Background: a flame or plasma torch cuts plate in front of an aluminium beam that spans the machine. The shield keeps direct heat off the front strip of the beam's underside.

Datum: the middle of the underside. The front face is 115 mm ahead of it.
- Shade a strip of the underside at least 30 mm wide, starting within 2 mm of the front edge, over the middle 2200 mm or more.
- The cut glows 285 mm ahead of the datum and 154 to 228 mm below it.
- Six M4 threads in the underside, 96 mm ahead of the datum, at 230, 690 and 1150 mm to either side. Their places scatter by a few tenths.
- A carriage plate sweeps past 118 mm ahead of the datum.
- The trucks leave 2700 mm between them.
- The shield may run 60 K hotter than the beam.
- Sparks and dust; 120 a year.

An angle of thin sheet does this: one leaf screws to the beam, the other hangs down as a curtain. I use 1.5 mm DC01, laser-cut, folded once and powder-coated.

The curtain hangs 40 mm. From the lowest cut, a ray past its edge rises 188 mm over 171 mm, so it meets the underside 40 × 171 / 188 = 36 mm behind the curtain. Higher cuts leave a wider shadow.

Its outer face is 1 mm behind the beam's front, which leaves 4 mm to the passing carriage. The length is 2430 mm.

Heated by 60 K, the outer screw places move 12×10⁻⁶ × 60 × 1150 = 0.8 mm. The six holes are therefore slots of 4.5 x 6.5 mm, lengthwise, which give an M4 screw 1.25 mm each way and also take up the scatter of the threads.

The model, in FreeCAD:

```python
"""Heat shield."""

import math

import FreeCAD as App
import Part
from FreeCAD import Vector

CLEARANCE = {2: 2.4, 3: 3.4, 4: 4.5, 5: 5.5, 6: 6.6, 8: 9, 10: 10.5}
EDGE_BREAK = 0.25  # dressed by hand on the cut edges of sheets and sections that are too large to tumble


def row(count, pitch, middle=0):
    return [middle + (k - (count - 1) / 2) * pitch for k in range(count)]


BEAM_W = 230
SHIELD_L, SHIELD_H, SHIELD_W, SHIELD_T, SHIELD_SCREW_XS, SHIELD_SCREW_Y = 2430, 40, 30, 1.5, row(6, 460), -96
SHIELD_FLOAT = 1  # each way in its slots, for the scatter of the beam's holes and for heat


def break_edges(part, t):
    """Chamfers both sides of each cut face of the sheet that is being built."""
    across = lambda edge: abs(edge.Length - t) < 1e-3
    cut_faces = [face for face in part.Faces if any(map(across, face.Edges))]
    return part.makeChamfer(EDGE_BREAK, [edge for face in cut_faces for edge in face.Edges if not across(edge)])


def folded(t, x, start, corner, end):
    """The section of a sheet of thickness t along a middle line, bent at an inside radius of t."""
    # up from start to corner, then along +y to end
    y0, y1 = corner[0] - t / 2, corner[0] + t / 2
    z0, z1 = corner[1] - t / 2, corner[1] + t / 2
    yc, zc = y1 + t, z0 - t  # centre of the bend
    c = math.sqrt(0.5)

    a = Vector(x, y0, start[1])
    b = Vector(x, y0, zc)
    b_mid = Vector(x, yc - 2 * t * c, zc + 2 * t * c)
    d = Vector(x, yc, z1)
    e = Vector(x, end[0], z1)
    f = Vector(x, end[0], z0)
    g = Vector(x, yc, z0)
    g_mid = Vector(x, yc - t * c, zc + t * c)
    h = Vector(x, y1, zc)
    i = Vector(x, y1, start[1])
    curves = [
        Part.LineSegment(a, b),
        Part.Arc(b, b_mid, d),
        Part.LineSegment(d, e),
        Part.LineSegment(e, f),
        Part.LineSegment(f, g),
        Part.Arc(g, g_mid, h),
        Part.LineSegment(h, i),
        Part.LineSegment(i, a),
    ]
    return Part.Face(Part.Wire([curve.toShape() for curve in curves]))


def slot(x, y, half, r, depth):
    """A slot along X, cut down from z = 0."""
    p1, p2 = Vector(x - half, y - r, 0), Vector(x + half, y - r, 0)
    p3, p4 = Vector(x + half, y + r, 0), Vector(x - half, y + r, 0)
    curves = [
        Part.LineSegment(p1, p2),
        Part.Arc(p2, Vector(x + half + r, y, 0), p3),
        Part.LineSegment(p3, p4),
        Part.Arc(p4, Vector(x - half - r, y, 0), p1),
    ]
    return Part.Face(Part.Wire([curve.toShape() for curve in curves])).extrude(Vector(0, 0, -depth))


def make_heat_shield():
    face = 1 + SHIELD_T / 2 - BEAM_W / 2
    section = folded(SHIELD_T, -SHIELD_L / 2, (face, -SHIELD_H), (face, -SHIELD_T / 2), (face + SHIELD_W, -SHIELD_T / 2))
    shield = section.extrude(Vector(SHIELD_L, 0, 0))
    shield = break_edges(shield, SHIELD_T)
    slots = [slot(x, SHIELD_SCREW_Y, SHIELD_FLOAT, CLEARANCE[4] / 2, SHIELD_T) for x in SHIELD_SCREW_XS]
    return shield.cut(slots)


result = make_heat_shield()
Part.show(result)
```
